A wooden drone propeller is clamped on its motor's stud by a nut that also forms the nose of the rotor.

Requirements:
- M6 right-hand stud, which stands 7.5 mm out of the washer under the nut;
- the washer's flat top is 14 mm across, and the nut shall not overhang it;
- it turns at up to 7,200 rpm, so it must be balanced;
- propeller thrust pulls on it with up to 38 N, and drag tends to tighten it;
- crews change propellers in the field with a plain 3 mm rod;
- smooth outside, since hands and straps come near it;
- no more than 25 mm tall;
- dry outdoor use, 480 a year.

A round nut turned from 6061 is balanced by its nature and light at the end of the shaft. Its 13 mm base stays inside the washer's 14 mm flat. Above a 4 mm straight neck, an arc of 30 mm radius draws in to a 3 mm tip at 19 mm height.

The M6 thread is 8.5 mm deep. The stud fills 7.5 mm of that and can't bottom before the nut clamps.

For the rod, a 3.2 mm hole crosses the nose at 13.5 mm height, leaving 3.4 mm of solid metal above the thread. A 3 mm hole would be no wider than the rod, which would have no play and might not go in; this one gives it 0.2 mm. The nose slopes there, and a drill would wander on it. So each mouth first gets a 4 mm spot face, square to the hole. There are two, opposite each other, which keeps the balance. Spot facing and cross-drilling are done on the mill after turning.

The model, in build123d:

```python
"""Spinner nut."""

from build123d import *

STUD_D = 6
SPINNER_D, SPINNER_H, SPINNER_NECK, SPINNER_TIP, SPINNER_ARC = 13, 19, 4, 3, 30
SPINNER_TAP, TOMMY_D, TOMMY_Z = 8.5, 3.2, 13.5  # the cross hole passes a plain 3 mm rod
TOMMY_SPOT_D, TOMMY_SPOT_AT = 4, 3.4  # spot faces, out from the axis: the drill starts square, and the nut stays balanced
LOW = (Align.CENTER, Align.CENTER, Align.MIN)

with BuildPart() as nut:
    with BuildSketch(Plane.XZ):
        with BuildLine():
            Polyline((SPINNER_TIP / 2, SPINNER_H), (0, SPINNER_H), (0, 0), (SPINNER_D / 2, 0), (SPINNER_D / 2, SPINNER_NECK))
            RadiusArc((SPINNER_TIP / 2, SPINNER_H), (SPINNER_D / 2, SPINNER_NECK), SPINNER_ARC)
        make_face()
    revolve(axis=Axis.Z)
    Cylinder(STUD_D / 2, SPINNER_TAP, align=LOW, mode=Mode.SUBTRACT)  # M6
    with Locations(*[Pos(0, side * SPINNER_D / 2, TOMMY_Z) * Rot(-90 * side, 0, 0) for side in (1, -1)]):
        Hole(TOMMY_SPOT_D / 2, SPINNER_D / 2 - TOMMY_SPOT_AT)
    with Locations(Plane.XZ * Pos(0, TOMMY_Z)):
        Hole(TOMMY_D / 2)

result = nut.part
```
